- Two of these, with shims between them, hold apart the inner rings of a pivot's two taper roller bearings.
- The shaft is 24.98 mm. The rings' facing ends are 30 mm across.
- Bearing tolerances put the right gap between the rings at 14.0 to 14.65 mm. The shims are 25 × 35 mm rings, in a pack 0.5 to 1.15 mm thick.
- An end screw clamps the whole stack with 11 kN.
- The housing's bore around the spacers is 40 mm.
- The space is packed with grease behind a seal, on an outdoor vehicle.
- Eight are needed a year.

The smallest gap less the thinnest shim pack leaves 13.5 mm for two spacers, so each is 6.75 mm long. Larger gaps are made up with shims, and no spacer has to be ground to suit its bearings.

The outside is 30 mm, like the rings' ends, and the bore is 25.2 mm, which slides over the shaft. After 0.5 mm chamfers the end face runs from 26.2 to 29 mm, or 121 mm². The 11 kN clamp presses it with 91 MPa, which 303 stainless takes without setting.

Each is turned from bar, since eight rings justify nothing else. The end faces must be parallel, because a tilted ring would spoil the bearing's play.

The model, in build123d:

```python
"""Pivot inner spacer."""

from build123d import *

BREAK = 0.5  # lead-in on turned edges
PIVOT_BORE = 25
PIVOT_INNER_RIM = 30
PIVOT_SPAN = 14
SHIM = (35, PIVOT_BORE, 0.5)
PIVOT_SPACER_L = (PIVOT_SPAN - SHIM[2]) / 2


def steps(z, *rows):
    """Points (radius, z) along turned steps, each given as (diameter, z of its end)."""
    points = []
    for d, end in rows:
        points += [(d / 2, z), (d / 2, end)]
        z = end
    return points


def broken(outside, inside, size=BREAK):
    """The closed half outline of a turned piece, with its outer corners chamfered."""
    corners = [Vector(p) for p in outside + inside[::-1]]
    points = []
    for before, p, after in zip(corners[-1:] + corners, corners, corners[1:] + corners[:1]):
        come, go = (p - before).normalized(), (after - p).normalized()
        points += [p - come * size, p + go * size] if size and p.X > 0 and come.cross(go).Z > 0.99 else [p]
    return [(p.X, p.Y) for p in points]


def half_section(outside, inside=None, size=BREAK):
    with BuildSketch(Plane.XZ) as section:
        Polygon(*broken(outside, inside or [(0, outside[0][1]), (0, outside[-1][1])], size), align=None)
    return section.sketch


def sleeve(d, bore, length, z=0):
    return steps(z, (d, z + length)), steps(z, (bore, z + length))


PIVOT_INNER_SPACER = sleeve(PIVOT_INNER_RIM, PIVOT_BORE + 0.2, PIVOT_SPACER_L)
outline = PIVOT_INNER_SPACER
size = BREAK

with BuildPart() as piece:
    revolve(half_section(*outline, size=size), Axis.Z)

result = piece.part
```
